This housing holds a microscope condenser's two lenses and its iris on one axis, close under the slide. Heights count from the floor of the lower body, which has a 44 x 0.5 mm inside thread from 5.4 mm to its end face at 9 mm: the iris, 40 mm across and 5 thick with a 2 mm rim on top, hangs with its top at 30.4 mm and is turned by a 39.8 mm sleeve from below, the 30 mm lens has its flat upper face at 42.5 mm, and the 12 mm front lens is flush at 53 mm. The condenser shifts 2 mm for centring, so it must stay within 38 mm diameter from 34.5 to 43.5 mm and within 24 mm from 50 mm up; oil and ethanol reach it, users need a scale for the 90 degree iris ring below, and we build 3,000 a year.

Three optical parts must share an axis, so their seats are bored in a turned 6061 body, black anodised.

From below, a 40 mm bore takes sleeve and iris and ends in a shoulder at 30.4 mm. A 30.1 mm bore takes the large lens, with 0.1 mm for cement, against a shoulder at 42.5 mm. The front lens is cemented in a 12.1 mm bore from above, set flush because no shoulder carries it.

The outside follows the room. It is 46 mm round the iris, leaving a 3 mm wall, and drops to 36 mm by 33.5 mm height. From 41 mm it tapers to 18 mm at the top; at 50 mm it measures 22.5 mm.

The 44 x 0.5 thread pulls a 62 mm collar down on the lower body at 9 mm. The collar carries 21 engraved marks, 4.5 degrees apart, at the front. They span all of the iris ring's 90 degrees; 4 degrees apart, they would span only 80 and miss 5 at each end. The ring needs an index to be read by, and the thread can stop the collar at any angle to it. So the ring's designer is asked for a white line on its rim, painted on under the middle mark once the collar is tight, with the ring at mid-turn. One M2 set screw at 29.4 mm bears on the iris's 2 mm rim and keeps it from turning with its sleeve.

The model, in FreeCAD:

```python
"""Condenser top."""

from math import cos, radians, sin
import FreeCAD as App
import Part
from FreeCAD import Vector

CEMENT = 0.1
FRONT = Vector(0, -1, 0)
TICK_DEEP = 0.12
APERTURE_Z, CONDENSER_LENS_Z, CONDENSER_H = 30.4, 42.5, 53  # the iris hangs with its leaves in the lenses' focal plane
NECK_H = 9
IRIS_D = 40
IRIS_H = 5
EDGE = 0.3


def polar(r, angle, z=0):
    return Vector(r * cos(radians(angle)), r * sin(radians(angle)), z)


def turned(outside, bore):
    """Revolves an outside and a bore, both (diameter, z) corners from the bottom up, about z."""
    points = [Vector(d / 2, 0, z) for d, z in outside + bore[::-1]]
    section = Part.Face(Part.makePolygon(points + points[:1]))
    return section.revolve(Vector(0, 0, 0), Vector(0, 0, 1), 360)


def engrave_round(shape, r, angles, z0, z1):
    return shape.cut([Part.makeCylinder(0.5, z1 - z0, polar(r + 0.5 - TICK_DEEP, a, z0)) for a in angles])


APERTURE_SCALE = (31, [-135 + 4.5 * k for k in range(21)], 10, 13.5)  # all 90 degrees of the iris ring's turn
# M2, through the wall into the iris bore
APERTURE_LOCK = Part.makeCylinder(2 / 2, 4 + 1, Vector(0, 23 + 1, APERTURE_Z - 1), FRONT)

outside = [
    (44 - 2 * EDGE, IRIS_H), (44, IRIS_H + EDGE),
    (44, 8.2 - 0.13), (44 - 2 * 0.13, 8.2),
    (43.2, 8.2), (43.2, NECK_H),
    (62 - 2 * EDGE, NECK_H), (62, NECK_H + EDGE),
    (62, 20), (46, 24),
    (46, 32), (36, 33.5),
    (36, 41), (18, CONDENSER_H),
]
bore = [
    (IRIS_D + 2 * EDGE, IRIS_H), (IRIS_D, IRIS_H + EDGE),
    (IRIS_D, APERTURE_Z), (30 + CEMENT, APERTURE_Z),
    (30 + CEMENT, CONDENSER_LENS_Z), (26, CONDENSER_LENS_Z),
    (26, 43), (12.5, 50),
    (12 + CEMENT, 50), (12 + CEMENT, CONDENSER_H - EDGE),
    (12 + CEMENT + 2 * EDGE, CONDENSER_H),
]

top = turned(outside, bore)
top = engrave_round(top, *APERTURE_SCALE)
top = top.cut(APERTURE_LOCK)

result = top
Part.show(result)
```
